A 1 A high-voltage fuse protects a control transformer at 15.5 kV. It lies in an insulating tube, and an identical contact in each end of that tube holds the fuse's cap and connects a cable. Please design the contact; we need 300 a year.

Measured inward from the tube's end face:

- Tube: bore 70, outside 82. A 6.6 mm hole through its wall, 12 in, takes an M6 screw that also clamps the cable's ring lug.
- Fuse cap: nominally 45 in diameter and 33 long, from 23 to 56. Caps vary from 44 to 46 across and up to 35 long. The porcelain behind it is 53 in diameter.
- A bought louvred contact band, 14 wide, makes the electrical contact. It needs a groove with a floor of 49.2.

To change a fuse, the crew withdraws one contact from the tube's end with the gear dead, using no special puller. Damp air, -30 to 40 °C.

One turned piece can be cap socket, cable terminal and plug for the tube. I use free-cutting brass, since nearly everything on it is turned, bored or tapped.

- **Plug:** a 69.7 mm disc slides in the 70 mm bore, set back 2 mm from the tube's end. A radial M6 thread 12 mm in meets the tube's hole, so the terminal screw also holds the contact.
- **Socket:** the bore is 46.6 mm, which accepts the largest cap with 0.6 mm to spare. Its floor lies 2.5 mm behind a nominal cap, so one 35 mm long still fits with 0.5 mm left. The mouth ends 5.5 mm short of the porcelain and has a 1.5 mm chamfer to lead the cap in.
- **Groove:** 14 mm wide, from 32.5 to 46.5 mm in, so the whole band lies on the cap. The 56 mm outside leaves 3.4 mm of wall behind it.
- **Removal:** a second M6 thread in the end face takes the same screw as a handle.

The part in FreeCAD (millimetres):

```python
"""Fuse contact. A socket with a groove for its contact spring. Its screw is also the terminal, and draws it out by the hole in its end.."""

import FreeCAD as App
import Part
from FreeCAD import Vector

FUSE_TUBE_L = 404
FUSE_BORE = 70
FUSE_SCREW = 190
FUSE_BODY, FUSE_CAP, FUSE_CAP_L, FUSE_SOCKET, FUSE_PLAY = 292, 45, 33, 30, (1.6, 2.5)  # HV fuse 292: caps 44 to 46 across and up to 35 long
FUSE_GROOVE = (49.2, 14)
FUSE_SPRING_IN = 12
FUSE_FLOOR = FUSE_TUBE_L / 2 - FUSE_BODY / 2 - FUSE_CAP_L - FUSE_PLAY[1]


def boss(d, start, end):
    """A cylinder on the z axis."""
    return Part.makeCylinder(d / 2, end - start, Vector(0, 0, start))


groove = FUSE_FLOOR + FUSE_SPRING_IN
top = FUSE_FLOOR + FUSE_SOCKET
socket_d = FUSE_CAP + FUSE_PLAY[0]
chamfer = 1.5

part = boss(FUSE_BORE - 0.3, 2, FUSE_FLOOR)
part = part.fuse(boss(FUSE_GROOVE[0] + 6.8, FUSE_FLOOR, top)).removeSplitter()
part = part.cut(boss(socket_d, FUSE_FLOOR, top))
part = part.cut(Part.makeCone(socket_d / 2, socket_d / 2 + chamfer, chamfer, Vector(0, 0, top - chamfer)))
part = part.cut(boss(FUSE_GROOVE[0], groove, groove + FUSE_GROOVE[1]))
part = part.cut(Part.makeCylinder(3, 15, Vector(0, FUSE_BORE / 2 - 15, FUSE_TUBE_L / 2 - FUSE_SCREW), Vector(0, 1, 0)))
part = part.cut(boss(6, 2, 15))

result = part
Part.show(result)
```
